The control cabinet of a pallet cart needs its back and side walls. Datum: the middle of the lower rear edge; x right, y to the rear, z up.

- Outside 600 wide and 800 high, of which floor and roof take 1.5 each; both are welded on.
- The door's seal, 15 wide, sticks to a front face at y -234. Its outer edge lies 3.5 inside the cabinet's sides.
- A back plate with 25 kg of switchgear hangs on four 8.7 mm standoffs: x ±255, z 45 and 755.
- Left wall: a fan, cut-out 125 square, at y -145, z 92. An isolator at y -178, z 468, with a 12 mm hole for its shaft and M4 screws 22 above and below.
- Right wall: an air outlet, 125 square, at y -120, z 690; hinges are welded on.
- Dusty hall. Six a year.

Dust gets in at seams, so back, sides and front returns are one sheet with four bends. The only seams left are those to floor and roof. I use 1.52 mm DC01, which folds cleanly and takes powder coat well. The switchgear's 25 kg puts only some 60 N on each standoff, close to the stiff corners.

The returns are 25 mm wide. After the bend about 22 mm of flat is left, and the 15 mm seal lies wholly on it. They also stiffen the open front, where the hinges pull.

The shell is 797 mm high, between floor and roof. Every opening is cut in the flat blank: two 125 mm squares, the isolator's three holes and four for the standoffs. All lie well away from the bends, so folding does not distort them.

The part in build123d (millimetres):

```python
"""Cabinet shell. Back and sides in one, with returns at the front for the door's gasket."""

from build123d import *

LEFT = (-1, 0, 0)
BACK = (0, 1, 0)
SIDES = (-1, 1)  # left, right; or lower, upper
CLEAR = {4: 4.5, 5: 5.5, 6: 6.6, 8: 9, 10: 11, 12: 13}  # clearance holes
THIN, SKIN, TREAD, HEAVY = 1.52, 1.9, 3.04, 4.76
BEND_R = {THIN: 1.6, SKIN: 2, TREAD: 3.2, HEAVY: 5}
CABINET_W, CABINET_H, CABINET_D = 600, 800, 250
DOOR_D = 12
DOOR_GAP = 4
RETURN = 25
SHELL_D = CABINET_D - DOOR_D - DOOR_GAP
ISOLATOR = (-178, 468)
ISOLATOR_SCREWS = 44
ISOLATOR_HOLE = 12
FAN, OUTLET, FAN_CUT = (-145, 92), (-120, 690), 125
BACK_PLATE_SCREWS = [(x * 255, CABINET_H / 2 + z * 355) for x in SIDES for z in SIDES]


def on(point, normal, x_dir=None):
    """A place whose z axis is normal."""
    return Location(Plane(point, x_dir=x_dir, z_dir=normal))


def block(x, y, z, mode=Mode.ADD):
    """A box between three pairs of coordinates."""
    with Locations((sum(x) / 2, sum(y) / 2, sum(z) / 2)):
        Box(abs(x[1] - x[0]), abs(y[1] - y[0]), abs(z[1] - z[0]), mode=mode)


def about(size, middle=0):
    return middle - size / 2, middle + size / 2


def holes(d, depth, face, points):
    """Holes into the face that looks that way."""
    with Locations(*[on(p, face) for p in points]):
        Cylinder(d / 2, depth, align=(Align.CENTER, Align.CENTER, Align.MAX), mode=Mode.SUBTRACT)


def folded(middle, t, plane, ends):
    """Sheet that is bent along the line of its middle, and runs square to plane."""
    with BuildSketch() as section:
        with BuildLine():
            FilletPolyline(*middle, radius=BEND_R[t] + t / 2)
        trace(line_width=t)
    extrude(plane.offset(ends[0]) * section.sketch, ends[1] - ends[0], dir=plane.z_dir)


x, back, front, lip = (CABINET_W - THIN) / 2, -THIN / 2, THIN / 2 - SHELL_D, CABINET_W / 2 - RETURN
wall = (-CABINET_W / 2, THIN - CABINET_W / 2)
with BuildPart() as shell:
    folded([(-lip, front), (-x, front), (-x, back), (x, back), (x, front), (lip, front)], THIN, Plane.XY, (THIN, CABINET_H - THIN))
    holes(8.7, THIN, BACK, [(x, 0, z) for x, z in BACK_PLATE_SCREWS])
    block(wall, about(FAN_CUT, FAN[0]), about(FAN_CUT, FAN[1]), Mode.SUBTRACT)
    block((-wall[0], -wall[1]), about(FAN_CUT, OUTLET[0]), about(FAN_CUT, OUTLET[1]), Mode.SUBTRACT)
    holes(ISOLATOR_HOLE, THIN, LEFT, [(wall[0], *ISOLATOR)])
    holes(CLEAR[4], THIN, LEFT, [(wall[0], ISOLATOR[0], z) for z in about(ISOLATOR_SCREWS, ISOLATOR[1])])

result = shell.part
```
